A robot's battery pack must not slide in its metal tray, yet students lift it out by hand several times a day.
- Pack: 116 x 62 x 30 mm, edges rounded to 3 mm, 330 g. Its centre is the datum, with x along its length.
- Tray: inside walls at y ±36 mm, and at x -69.5 and 89.5 mm.
- Under the pack lies a soft pad, 112 x 69 mm, glued to the tray. This part sits on the pad, round the foot of the pack.
- On this part's long sides stand two foam liners, 5 mm thick and 22 mm high, glued to the tray's walls. They reach the top of the pack, where it has a pull tab.
- A strap, 20 mm wide and 1.2 mm thick, runs down both ends of the pack at y 0 and through the tray's floor.
- The robot brakes at 2 m/s² and is knocked about in transit.
- The pack's wrapping must not be chafed.
- One to a robot, 100 robots a year.

The holding force is small: 0.33 kg x 2 m/s² is under 1 N. What matters is a soft, close fit, so the part is a frame cut from 8 mm self-adhesive foam and stuck to the pad. It takes the knocks without rubbing the wrapping.

The frame is 132 x 72 mm. Its long sides fill the 5 mm between pack and tray, so the tray's walls back them up. The walls stand off the ends by 3.5 mm or more, and the pad stops short of them, so these are wider, 8 mm, and rely on their own width.

The opening follows the pack, 116 x 62 mm with 3 mm corners. At each end it widens by 2.35 mm over a length of 23 mm, which lets the strap run down beside the pack without being pinched. At 8 mm high the frame grips only the foot of the 30 mm pack, but the liners carry on up its long sides to the top. Fingers find no room there, so once the strap is open the pack is drawn up by its tab.

CAD program (CadQuery, mm):

```python
"""Battery cradle. A foam frame that fills the tray from front to back round the battery, with ways for the strap.
The origin is on top of the pad, 15 mm below the pack's centre."""

import cadquery as cq

TRAY_T = 1.5
TRAY_L = 75
BATTERY = (116, 62, 30)
BATTERY_CORNER = 3
CRADLE_T = 8
CRADLE_END = 8
STRAP_T = 1.2
STRAP_SLOT = (3.5, 23)


def rounded_block(length, width, radius):
    return (
        cq.Workplane("XY")
        .rect(length, width)
        .extrude(CRADLE_T)
        .edges("|Z")
        .fillet(radius)
    )


cradle = (
    rounded_block(BATTERY[0] + 2 * CRADLE_END, TRAY_L - 2 * TRAY_T, 2)
    .cut(rounded_block(*BATTERY[:2], BATTERY_CORNER))
    .cut(rounded_block(BATTERY[0] + STRAP_T + STRAP_SLOT[0], STRAP_SLOT[1], 1))
)

result = cradle
```
